Our robot's moving arm is a hollow box, 14.3 mm thick. Please design its inner side, the one next to the body.

Everything is measured from the shoulder axle. The axle is a cross shape, 4.8 mm across, and passes through your part into a round plastic hub glued to its inside face. The hub is 15.8 mm across and touches you with a rim 1.2 mm wide. Two cross-walls, each 23.9 mm wide, stand on the same face with their far sides at 35 and 47 mm; the arm ends at the second one. A strip of corrugated paper is then wound round the arm's edge, from one side of the wrist round the shoulder to the other.

Two 0.8 mm touch wires must leave the arm towards the body, close to the axle so that they move little, but clear of the hub. The hand can be pressed with 1 N, 84 mm from the axle. One per robot, 50 a year.

The wound strip wants an edge without corners, so the outline is a 16 mm radius round the axle that runs smoothly into two straight flanks. They taper by 5° each to 23.9 mm at the wrist, the width of the cross-wall there.

The axle hole is 7 mm. That leaves 1.1 mm all round the axle, so the hub alone carries it and the card never rubs. The wires get a 4 mm hole, 12 mm from the axle. Its near edge is 2.1 mm outside the hub, and 2 mm of board remains to the outer edge.

A 1 N press gives 84 N mm. If the hub's rim carried it all on this face, the glue would see about 84 x 7.9 / 2950 = 0.22 MPa, which is modest for glue on paper. The part is 1.5 mm E-flute board, cut by laser; the hub's place can be scribed in the same pass.

CAD program (OpenSCAD, mm):

```openscad
// Hub cheek.

$fn = 96;

BOARD = 1.5;  // kraft E-flute board; the flutes between its two liners are drawn solid
TOUCH_HOLE = 4;
TOUCH_R = 12;
ARM_R = 16;
ARM_L = 47;
ARM_TAPER = 5;
WRIST_HALF = (ARM_R - ARM_L * sin(ARM_TAPER)) / cos(ARM_TAPER);
holes = true;

module arm() {
    shoulder = [for (a = [ARM_TAPER : -2.5 : -180 - ARM_TAPER]) ARM_R * [cos(a), sin(a)]];
    polygon(concat([[WRIST_HALF, ARM_L]], shoulder, [[-WRIST_HALF, ARM_L]]));
}

module side() {
    linear_extrude(BOARD)
        difference() {
            arm();
            if (holes) {
                circle(d = AXLE_HOLE);
                translate([-TOUCH_R, 0])
                    circle(d = TOUCH_HOLE);
            }
        }
}

AXLE_HOLE = 7;

side();
```
